A tilting nozzle turns on an M12 bolt at the lower end of a round strut. This part carries one end of the bolt and ties it to the strut's flank.

- Strut: steel tube, 60 mm outside. It points at the bolt's axis and ends 58 mm before it.
- A rubber gaiter is clamped round the strut. Its lower end is 121 mm from the bolt's axis.
- The bolt clamps a sleeve 59.6 mm long between two faces 60 mm apart, each touching the tube's flank.
- Clamps on the nozzle swing past at 58 mm from the bolt's axis, beside and below the strut's end.
- Load: 3.1 kN on the whole bolt, at up to 14° from the strut's line, shared by both ends.
- Concrete rebound, and washing down after each shift.
- Needed: 20 a year.

Each end of the bolt carries about 1.6 kN, almost in line with the strut. A flat plate along the flank takes it without offset brackets, so this is 6 mm S355, cut by laser and welded to the tube.

Round the bolt it is a 56 mm disc with a close 12.3 mm hole, well inside the nozzle's swing. There the stress is 1600 / (44 × 6) = 6 MPa. From the disc it runs back 108 mm, which gives 50 mm of overlap with the tube.

It tapers to 28 mm at the far end. A flat plate touches a round tube only along a line, and the gap at its edges grows with width. At the far end, 28 mm wide, the gap is 3.5 mm, which a fillet weld can bridge. At the tube's end it is still about 8.1 mm, so the weld belongs round the far end.

The load stresses the plate most at that weld. At 14° the load has a part of 1600 × sin 14° = 390 N across the strut, 108 mm away. It bends the 28 mm end with 390 × 108 / (6 × 28² / 6) = 54 MPa. With 9 MPa of straight pull that makes 63 MPa, far below the 355 MPa at which S355 yields.

The weld's room sets the plate's length: a 6 mm fillet that also bridges the gap reaches almost 10 mm along the tube, and the gaiter starts 13 mm behind the plate. A plate 118 mm long would overlap the tube by 10 mm more, but leave the weld only 3 mm.

The 58 mm between tube and bolt stays plain, so the plate can bend in by the 0.2 mm that clamping the sleeve needs. Taken as a cantilever, it is bent there with 3 × 210000 × 6 × 0.2 / (2 × 58²) = 112 MPa. Even with all of the load's 63 MPa on top, that is 175 MPa, about half of what S355 bears.

CAD program (build123d, mm):

```python
"""Boom fork."""

from functools import cache
from math import hypot
from build123d import *

EAR_T = 6
BOOM_FORK = (56, 108, EAR_T)  # it ends 13 before the gaiter, which leaves room for the weld
DOWN = (Align.CENTER, Align.CENTER, Align.MAX)


def outline(*points):
    """A face through corners (x, y) or (x, y, radius)."""
    face = Face(Wire.make_polygon([(p[0], p[1]) for p in map(tuple, points)]))
    for p in points:
        if isinstance(p, tuple) and len(p) == 3:
            face = face.fillet_2d(p[2], [min(face.vertices(), key=lambda v: hypot(v.X - p[0], v.Y - p[1]))])
    return face if face.normal_at().Z > 0 else -face


def holes(diameter, points, plane=Plane.XY, depth=None):
    """Holes square to the plane: through all, or so deep below it."""
    with Locations(*(plane.location * Pos(*p) for p in points)):
        Cylinder(diameter / 2, depth or 2000, align=DOWN if depth else Align.CENTER, mode=Mode.SUBTRACT)


@cache
def make_boom_fork():
    width, length, thickness = BOOM_FORK
    with BuildPart() as fork:
        with BuildSketch():
            add(outline((-width / 2, 0), (width / 2, 0), (14, -length, 4), (-14, -length, 4)))
            Circle(width / 2)
        extrude(amount=thickness)
        holes(12.3, [(0, 0)])
    return fork.part


result = make_boom_fork()
```
